This stub axle carries a belt roller on the side of a swinging arm. The arm's ear is 11 mm thick, with an M8 thread right through it and a milled face; count outward from that face.

Two 688 bearings (bore 8, width 5) sit at 3 to 8 and 24 to 29, with a loose sleeve between them. Their inner rings are about 10.5 across outside. The roller reaches from 2 to 32 and turns with the outer rings; it must touch nothing that stands still. It is fitted, and removed, from the outer end once the axle is in the arm, and the inner rings have to be clamped from that end too.

The belt pulls the roller with 140 N at 20 from the face, always in the same direction. There is room for a thin spanner at the ear while the roller is off. The machine works in dry air with copper dust. 500 a year are needed.

The axle is a cantilever, screwed in at one end and loaded 20 from its support. It is turned from C45: the bearing journal first, then the thread while held on that journal. It is blackened afterwards.

The journal is 7.99, so the rings slide on. It ends 0.3 inside the outer ring's face; a washer under an M4 end screw thus presses on the ring and not on the shaft. The M4 thread is 10 deep.

At the inner bearing a shoulder 10.4 across touches the inner ring alone. Behind it, a collar 22 across and 1.5 thick bears on the ear and steadies the axle. It leaves 0.5 to the roller, and has two flats 19 apart for the spanner.

The weakest section is the thread's relief, 6.2 across and 2.5 long. Even if the collar gave no support, 140 x 22.5 = 3,150 N mm would cause about 135 MPa there, which C45 bears.

The model, in build123d:

```python
"""Idler axle. z runs from the roller's left face, which is its outer end, toward the arm; the ear's milled face is at z = 32."""

from build123d import *

UP = (Align.CENTER, Align.CENTER, Align.MIN)
HEAD_X = 58
EAR_W = 11
PULLEY_W = 30
PULLEY_X = 26
IDLER_BEARING = (8, 16, 5)                          # 688, sealed
IDLER_AT = (3, PULLEY_W - IDLER_BEARING[2] - 1)     # bearings, from the roller's left face
AXLE_COLLAR_D, AXLE_COLLAR_W, AXLE_FLATS, AXLE_THREAD = 22, 1.5, 19, EAR_W
RELIEF_D, RELIEF_W = 6.2, 2.5                       # behind an M8
M8_LEAD = 0.9
AXLE_FACE = HEAD_X - PULLEY_X                       # where its collar bears on the ear
AXLE_TAPPED = 10

r, shoulder, end = IDLER_BEARING[0] / 2 - 0.005, IDLER_AT[1] + IDLER_BEARING[2], IDLER_AT[0] + 0.3
with BuildPart() as axle:
    with BuildSketch(Plane.XZ):
        Polygon((0, end), (r - 0.4, end), (r, end + 0.4), (r, shoulder), (r + 1.2, shoulder), (r + 1.2, AXLE_FACE - AXLE_COLLAR_W),
                (AXLE_COLLAR_D / 2, AXLE_FACE - AXLE_COLLAR_W), (AXLE_COLLAR_D / 2, AXLE_FACE),
                (RELIEF_D / 2, AXLE_FACE), (RELIEF_D / 2, AXLE_FACE + RELIEF_W), (4, AXLE_FACE + RELIEF_W),
                (4, AXLE_FACE + AXLE_THREAD - M8_LEAD), (4 - M8_LEAD, AXLE_FACE + AXLE_THREAD), (0, AXLE_FACE + AXLE_THREAD), align=None)
    revolve(axis=Axis.Z)
    Box(AXLE_COLLAR_D, AXLE_FLATS, 3 * AXLE_FACE, mode=Mode.INTERSECT)              # flats for a thin spanner
    Cylinder(2, end + AXLE_TAPPED, align=UP, mode=Mode.SUBTRACT)                    # M4

result = axle.part
```
